A robot arm's stand rests on two parallel floor members, one under each pair of legs. Please design that member.

Measure along it from the rear leg's axis. Steel legs, 60 mm square, stand on it at 0 and 270 mm, with their feet 110 mm above the floor. A foot plate 10 mm thick lies under it from 485 to 585 mm. At the rear it is held by an outrigger, 60 mm wide, that meets its outer side at 0. Cross members of the same width meet its inner side at 0 and 270 mm.

The front leg presses down with up to 4.5 kN: the arm's 1,500 Nm peak across the legs' 382 mm diagonal, plus weight. The hall is dry but dusty. We build 300 stands a year, so 600 pieces.

Between the outrigger at 0 and the middle of the foot plate at 535 mm, the front leg bends the member with 4.5 kN × 270 × 265 / 535 = 600 Nm. The leg's foot and the plate leave 100 mm of height.

Box tube of S235, 100 x 60 x 3 mm, has a section modulus of about 25 cm³, so the stress is 24 MPa. That leaves plenty for crashes and welds. The 60 mm width matches the legs, so their sides run flush into it, and its flat flanks let the cross members butt on with square cuts.

It is simply sawn to 615 mm: from the rear leg's back face, 30 mm behind its axis, to the front edge of the foot plate. It needs no holes, since everything is welded to it. Paint follows on the finished stand. Left open, both ends would let the hall's dust gather inside, where no broom reaches. So each end gets a push-in plastic plug for 100 x 60 x 3 mm tube after painting. The plugs' heads stand out a few millimetres beyond the saw cuts, where nothing is in their way.

The part in build123d (millimetres):

```python
"""Floor rail, along z from its rear end, which lies 30 behind the rear leg's axis; y is up. A push-in plug closes each end after painting."""

from dataclasses import dataclass
from build123d import *

ALLOWANCE = 5


def sign(side):
    return -1 if side[0] == "-" else 1


def point(side, height, at=(0, 0)):
    u, v = at
    return Vector({"X": (height, u, v), "Y": (u, height, v), "Z": (u, v, height)}[side[-1]])


def around(at, width, height):
    return at[0] - width / 2, at[1] - height / 2, at[0] + width / 2, at[1] + height / 2


@dataclass(frozen=True)
class Flat:
    """A face milled to a level, over a box (u0, v0, u1, v1) that has air all round it."""
    name: str
    side: str
    level: float
    box: tuple
    stock: float = ALLOWANCE


@dataclass(frozen=True)
class Pocket:
    """A pocket, window or slot with round corners."""
    name: str
    side: str
    face: float
    floor: float
    box: tuple
    radius: float


@dataclass(frozen=True)
class Track:
    """A slot along an arc, between two angles."""
    name: str
    side: str
    face: float
    floor: float
    at: tuple
    radius: float
    angles: tuple
    width: float

    def plan(self, wall=0):
        with BuildSketch() as sketch:
            with BuildLine(mode=Mode.PRIVATE):
                middle = CenterArc(self.at, self.radius, self.angles[0], self.angles[1] - self.angles[0])
            SlotArc(middle, self.width + 2 * wall)
        return sketch.sketch


@dataclass(frozen=True)
class Contour:
    """The outside of a sketch, milled from a face down to a floor; stock: the most that stands round it."""
    name: str
    side: str
    face: float
    floor: float
    sketch: object
    stock: float
    cutter: float


@dataclass(frozen=True)
class Bore:
    """A round seat; one with a lead-in chamfer is an H7 fit. opened: the hole that is there before."""
    name: str
    side: str
    face: float
    floor: float
    d: float
    at: tuple = (0, 0)
    opened: float = 0
    lead: float = 0


@dataclass(frozen=True)
class Moat:
    """A round recess about an island that is left standing."""
    name: str
    side: str
    face: float
    floor: float
    d: float
    island: float
    at: tuple = (0, 0)


def level(axis, height):
    return {"X": Plane.YZ.offset(height), "Y": Plane.XZ.offset(-height), "Z": Plane.XY.offset(height)}[axis[-1]]


def outline(*corners):
    """A sketch through corners (u, v), or (u, v, radius) where they are rounded."""
    with BuildSketch() as sketch:
        with BuildLine():
            Polyline(*(corner[:2] for corner in corners), close=True)
        make_face()
        for u, v, radius in (corner for corner in corners if len(corner) == 3):
            fillet(sketch.vertices().sort_by_distance((u, v, 0))[0], radius)
    return sketch.sketch


def panel(box, radius=0):
    """A rectangle (u0, v0, u1, v1) with round corners, or a slot if the radius is half its width."""
    width, height = box[2] - box[0], box[3] - box[1]
    with BuildSketch() as sketch:
        with Locations(((box[0] + box[2]) / 2, (box[1] + box[3]) / 2)):
            if not radius:
                Rectangle(width, height)
            elif 2 * radius > min(width, height) - 1e-6:
                SlotOverall(max(width, height), min(width, height), rotation=90 * (height > width))
            else:
                RectangleRounded(width, height, radius)
    return sketch.sketch


def prism(sketch, axis, start, end, draft=0, mode=Mode.ADD):
    """Extrudes a sketch along an axis; with draft it narrows toward the end."""
    way = point(axis, 1 if end > start else -1)
    faces = [face if face.normal_at().dot(way) > 0 else -face for face in (level(axis, start) * sketch).faces()]
    extrude(faces, abs(end - start), dir=way, taper=draft, mode=mode)


def turned(profile, axis="Z", at=(0, 0), mode=Mode.ADD):
    """Revolves a profile of (diameter, height) or (diameter, height, corner radius) about an axis."""
    centre, way, out = point(axis, 0, at), point(axis, 1), point(axis, 0, (1, 0))
    half = outline(*((corner[0] / 2, *corner[1:]) for corner in profile))
    revolve((Plane(centre, out, out.cross(way)) * half).faces(), Axis(centre, way), mode=mode)


def steps(bore, start, *lands):
    """The profile of a stepped ring or shaft: each land is (diameter, where it ends)."""
    profile, height = [(bore, start)], start
    for d, end in lands:
        profile += [(d, height), (d, end)]
        height = end
    return profile + [(bore, height)]


def machine(*features):
    """Cuts features from the part that is being built."""
    for feature in features:
        side, out = feature.side, sign(feature.side)
        if isinstance(feature, Flat):
            prism(panel(feature.box), side, feature.level, feature.level + out * feature.stock, mode=Mode.SUBTRACT)
        elif isinstance(feature, Pocket):
            prism(panel(feature.box, feature.radius), side, feature.floor, feature.face, mode=Mode.SUBTRACT)
        elif isinstance(feature, Track):
            prism(feature.plan(), side, feature.floor, feature.face, mode=Mode.SUBTRACT)
        elif isinstance(feature, Contour):
            with BuildSketch(mode=Mode.PRIVATE) as waste:
                offset(feature.sketch, feature.stock + 1)
                add(feature.sketch, mode=Mode.SUBTRACT)
            prism(waste.sketch, side, feature.floor, feature.face, mode=Mode.SUBTRACT)
        elif isinstance(feature, Bore):
            mouth = [(feature.d, feature.face - out * feature.lead)] if feature.lead else []
            turned([(0, feature.floor), (feature.d, feature.floor), *mouth, (feature.d + 2 * feature.lead, feature.face), (0, feature.face)], side, feature.at, Mode.SUBTRACT)
        elif isinstance(feature, Moat):
            turned(steps(feature.island, feature.floor, (feature.d, feature.face)), side, feature.at, Mode.SUBTRACT)
        else:
            lands = [(feature.sink[0], -feature.sink[1])] * bool(feature.sink[1]) + [(feature.d, -feature.sized)] + [(feature.drill, -feature.drilled)] * (feature.drilled > feature.sized)
            with BuildPart(mode=Mode.PRIVATE) as hole:
                turned(steps(0, 0, *lands)[:-1] + [(0, -feature.tip)])
            with Locations(*feature.mouths):
                add(hole.part, mode=Mode.SUBTRACT)


BOLT_SQUARE = 270
TUBE, TUBE_WALL, TUBE_CORNER = 60, 3, 5
RAIL_HEIGHT = 100
RAIL_ENDS = (-(BOLT_SQUARE + TUBE) / 2, 450)


def pierced(plan, *openings):
    with BuildSketch() as flat:
        add(plan)
        for opening in openings:
            add(opening, mode=Mode.SUBTRACT)
    return flat.sketch


def plate(flat, thickness, *cuts):
    with BuildPart() as piece:
        prism(flat, "Z", 0, thickness)
        machine(*cuts)
    return piece.part


width = TUBE
height = RAIL_HEIGHT
length = RAIL_ENDS[1] - RAIL_ENDS[0]

result = plate(pierced(panel(around((0, 0), width, height), TUBE_CORNER), panel(around((0, 0), width - 2 * TUBE_WALL, height - 2 * TUBE_WALL), TUBE_CORNER - TUBE_WALL)), length)
```
